Three heavy cables from the control cabinet plug into the back of a robot's base. Design the panel that holds their sockets. Datum: the panel's centre.

- The base has a flat pad, 400 x 280 mm, round an opening of 352 x 232. It has eight M6 threads: at the corners and the middles of the sides of a 376 x 256 mm rectangle.
- A rubber gasket, 1.5 mm thick, lies between and must seal against dust.
- Three size 24B socket housings lie with their long side level. Each has a flange of 142 x 45 mm, a body that needs a 114 x 35 mm opening, and four M4 screws at 130 x 32 mm, put in from outside.
- Fitters pull the plugs often, and must be able to take the panel off with its sockets on.
- 600 a year.

The M4 screws come from outside and nobody can hold nuts behind a closed panel, so the plate itself has to carry their threads. That sets its thickness: 4.76 mm gives nearly seven turns of M4, where a 2.28 mm cover sheet would give three. The same thickness keeps the plate flat on its gasket between screws up to 188 mm apart.

The outline matches the pad, 400 x 280 mm with 10 mm corners, and has eight 6.6 mm holes. The three openings lie one above another, at 85 and 25 mm above the centre and 35 mm below it. That pitch of 60 mm leaves 15 mm between the flanges, and all three bodies pass through the base's opening.

I use 5052-H32 sheet, laser cut in one go. The twelve M4 holes are tapped in a jig. Nothing is folded, so the whole face stays flat for the seal.

The part in build123d (millimetres):

```python
"""Connector plate. Its origin is the panel's centre, on the gasket's side; y points down. PANEL_Z and INLET_Z are heights above the floor."""

import math
from functools import cache
from typing import NamedTuple
from build123d import *

LEAD_IN = 0.8
PLATE = 4.76
PITCH = {3: 0.5, 4: 0.7, 5: 0.8, 6: 1, 8: 1.25, 10: 1.5, 12: 1.75, 16: 2}
CLEARANCE = {3: 3.4, 4: 4.5, 5: 5.5, 6: 6.6, 8: 9, 10: 11, 12: 13.5, 16: 17.5, 20: 22}
FINE = 1.5  # pitch of any thread that PITCH does not list
PANEL = (400, 280)
PANEL_Z = 180
PANEL_RIM = 24
INLET_CUT = (114, 35)
INLET_BOLTS = (130, 32)
INLET_Z = {"power": 265, "wrist": 205, "signal": 145}
ADD = Mode.ADD
CUT = Mode.SUBTRACT


def up(z, x=0, y=0):
    return Plane((x, y, z), (1, 0, 0), (0, 0, 1))


def spots(at, points):
    return [Plane(at.location * Pos(*point)) for point in points]


def corners_of(width, height):
    return [(sx * width / 2, sy * height / 2) for sx, sy in ((1, -1), (1, 1), (-1, 1), (-1, -1))]


def area_of(points):
    """Positive if the corners run counter-clockwise."""
    return sum(a[0] * b[1] - a[1] * b[0] for a, b in zip(points, points[1:] + points[:1])) / 2


def broken(points):
    """Each corner of a polygon as the points that stand for it: one; two for a chamfer, "C1"; three for a radius, "R8"."""
    out = []
    for before, here, after in zip(points[-1:] + points[:-1], points, points[1:] + points[:1]):
        corner = Vector(*here[:2])
        if len(here) == 2:
            out.append([corner])
            continue
        a, b, size = (Vector(*before[:2]) - corner).normalized(), (Vector(*after[:2]) - corner).normalized(), float(here[2][1:])
        half = math.radians(a.get_angle(b)) / 2
        if here[2][0] == "C":
            out.append([corner + a * size, corner + b * size])
        else:
            out.append([corner + a * (size / math.tan(half)), corner + (a + b).normalized() * (size / math.sin(half) - size), corner + b * (size / math.tan(half))])
    return out


def outline(points, radius=0):
    """A face from its corners; with a radius, all of them are rounded."""
    points = points if area_of(points) > 0 else points[::-1]
    corners, edges = broken([(*p[:2], f"R{radius}") if radius and len(p) == 2 else p for p in points]), []
    for here, after in zip(corners, corners[1:] + corners[:1]):
        if len(here) > 1:
            edges.append(Edge.make_line(*here) if len(here) == 2 else Edge.make_three_point_arc(*here))
        if (after[0] - here[-1]).length > 1e-6:
            edges.append(Edge.make_line(here[-1], after[0]))
    return Face(Wire(edges))


def disc(diameter, x=0, y=0):
    return Face(Wire.make_circle(diameter / 2, Plane((x, y, 0))))


def prism(face, start, end, at=Plane.XY, mode=ADD, draft=0):
    """Extrudes an outline along the plane's normal; with draft it narrows toward the end."""
    solid = extrude(face, abs(end - start), dir=(0, 0, 1), taper=draft, mode=Mode.PRIVATE).solid()
    add((solid if end > start else solid.mirror(Plane.XY)).moved(at.offset(start).location), mode=mode)


def section_of(profile):
    """A profile of (diameter, z) as corners of (radius, z)."""
    return [(p[0] / 2, *p[1:]) for p in profile]


def turn(profile, at=Plane.XY, mode=ADD):
    """Revolves a profile of (diameter, z) about the plane's normal."""
    revolve(Plane(at.origin, at.x_dir, -at.y_dir) * outline(section_of(profile)), Axis(at.origin, at.z_dir), mode=mode)


def rod(diameter, start, end, at=Plane.XY, mode=ADD, draft=0):
    turn([(0, start), (diameter, start), (diameter - 2 * abs(end - start) * math.tan(math.radians(draft)), end), (0, end)], at, mode)


class Holes(NamedTuple):
    """Drilled from the planes' side, with a thread of that pitch, reamed, or under a counterbore (diameter, depth)."""
    places: list
    d: float
    depth: float
    pitch: float = 0
    head: tuple = (0, 0)
    reamed: bool = False

    @property
    def drill(self):
        return math.floor((self.d - self.pitch) * 10 + 0.51) / 10 if self.pitch else self.d - (0.3 if self.d < 13 else 0.5) * self.reamed

    @property
    def drill_depth(self):
        return self.depth + (2.5 * self.pitch if self.pitch else 1.5)

    @property
    def point(self):
        return self.drill / 2 * math.tan(math.radians(20)) if self.drill <= 25 else 0


class Seat(NamedTuple):
    """A stepped bore of (diameter, depth), with a lead-in at the step that fits."""
    at: Plane
    steps: list


class DeepSeat(NamedTuple):
    """A bore too deep for an end mill, swept out with a disc cutter."""
    at: Plane
    d: float
    depth: float


class Spigot(NamedTuple):
    """A machined pilot that stands on a land."""
    at: Plane
    d: float
    height: float


def tapped(places, thread, depth):
    return Holes(places, thread, depth, PITCH.get(thread, FINE))


def hole_profile(hole):
    (head, sink), above = hole.head, 4
    top = [(head, above), (head, -sink), (hole.d, -sink)] if sink else [(hole.d, above)]
    step = [(hole.d, -hole.depth), (hole.drill, -hole.depth)] if hole.drill < hole.d else []
    return [(0, above), *top, *step, (hole.drill, -hole.drill_depth), (0, -hole.drill_depth - hole.point)]


def fit_of(seat):
    """The step of a seat that takes a part, below any spot face: its diameter, and the depths at which it starts and ends."""
    starts = [0] + [depth for _, depth in seat.steps]
    return next((diameter, start, end) for (diameter, end), start in zip(seat.steps, starts) if end - start > 4)


def seat_profile(seat):
    points, level = [], 0
    for diameter, depth in seat.steps:
        lead_in = LEAD_IN * (diameter == fit_of(seat)[0])
        points += [(diameter + 2 * lead_in, -level)] + [(diameter, -level - lead_in)] * (lead_in > 0) + [(diameter, -depth)]
        level = depth
    return [(0, 0.5), (points[0][0], 0.5), *points[fit_of(seat)[1] > 0:], (0, -level)]


def machine(cuts):
    """Gives the part its spigots, seats and holes."""
    for cut in cuts:
        if isinstance(cut, Spigot):
            turn([(0, 0), (cut.d, 0), (cut.d, cut.height, f"C{LEAD_IN}"), (0, cut.height)], cut.at)
    for cut in cuts:
        if isinstance(cut, Seat):
            turn(seat_profile(cut), cut.at, CUT)
        if isinstance(cut, DeepSeat):
            rod(cut.d, 0, -cut.depth, cut.at, CUT)
    drills = [(Solid.revolve(Plane.XZ * outline(section_of(hole_profile(cut))), 360, Axis.Z), cut.places) for cut in cuts if isinstance(cut, Holes)]
    if drills:
        add([drill.moved(at.location) for drill, places in drills for at in places], mode=CUT)


def inlet_bolts(at):
    return spots(at, corners_of(*INLET_BOLTS))


PANEL_BOLTS = [(i * (PANEL[0] - PANEL_RIM) / 2, j * (PANEL[1] - PANEL_RIM) / 2) for i in (-1, 0, 1) for j in (-1, 0, 1) if i or j]


def sheet_of(face, thickness, cuts=()):
    with BuildPart() as sheet:
        prism(face, 0, thickness)
        machine(cuts)
    return sheet.part


def pierced(face, *holes):
    """An outline less round holes, each set given as its diameter and its places."""
    return (face - [disc(d, *point) for d, points in holes for point in points]).face()


def panel_outline():
    return pierced(outline(corners_of(*PANEL), 10), (CLEARANCE[6], PANEL_BOLTS))


def inlet_places(at):
    return spots(at, [(0, PANEL_Z - z) for z in INLET_Z.values()])


def connector_plate_outline():
    return (panel_outline() - [at * outline(corners_of(*INLET_CUT), 3) for at in inlet_places(up(0))]).face()


def connector_plate_cuts():
    return [tapped([bolt for at in inlet_places(up(PLATE)) for bolt in inlet_bolts(at)], 4, PLATE + 2)]


@cache
def make_connector_plate():
    return sheet_of(connector_plate_outline(), PLATE, connector_plate_cuts())


result = make_connector_plate()
```
